- Two of these tie a helicopter's side plates together at the rear and carry the bracket of its spray boom.
- Datum: midway between the plates, on the axis of the M4 screw that enters from each side.
- Side plates: inner faces 42 mm to each side, 2 mm thick.
- Bracket: a 3 mm plate whose front face stands 5 mm behind the datum. M4 screws pass forward through it, 22 mm to each side.
- Bracket, boom and pump weigh about 1.5 kg, shared by both bars; landings reach 3 g.
- Spray liquid drips on it.
- 400 a year.

With 1.5 kg at 3 g on two bars, each carries about 22 N. Strength decides nothing here; the threads do.

The bracket's face lies 5 mm behind the screw axis, so a 10 mm square bar puts its rear face exactly there with the end threads central. It is sawn from 6061-T6 bar to 84 mm, and its holes are tapped in a jig. It is then anodised, against the spray liquid that drips on it.

Each end has an M4 thread 11 mm deep. The two M4 threads for the bracket run right through, 20 mm from the ends, which leaves 7 mm of solid metal between the two directions. Every thread has 3 mm of wall around it.

A round spacer would need flats for the bracket to seat on. Square bar brings them with it, and they keep the bracket upright when both bars are tightened.

CAD program (FreeCAD, mm):

```python
"""Cross bar. Its z axis points forward in the helicopter, the way the bracket's screws go in."""

import FreeCAD as App
import Part
from FreeCAD import Vector

FRAME_X = 42
CROSS_BAR = 10
CROSS_BAR_SCREW_X = 22
X = Vector(1, 0, 0)
Z = Vector(0, 0, 1)
SIDES = (1, -1)


def hole(at, along, d, depth):
    return Part.makeCylinder(d / 2, depth, at, along)


def through(at, along, d, length):
    """A hole that reaches half its length to each side of a point."""
    return hole(at - along * (length / 2), along, d, length)


part = Part.makeBox(2 * FRAME_X, CROSS_BAR, CROSS_BAR, Vector(-FRAME_X, -CROSS_BAR / 2, -CROSS_BAR / 2))
for side in SIDES:
    part = part.cut(hole(Vector(side * FRAME_X, 0, 0), X * -side, 4, 11))
    part = part.cut(through(Vector(side * CROSS_BAR_SCREW_X, 0, 0), Z, 4, CROSS_BAR))

result = part
Part.show(result)
```
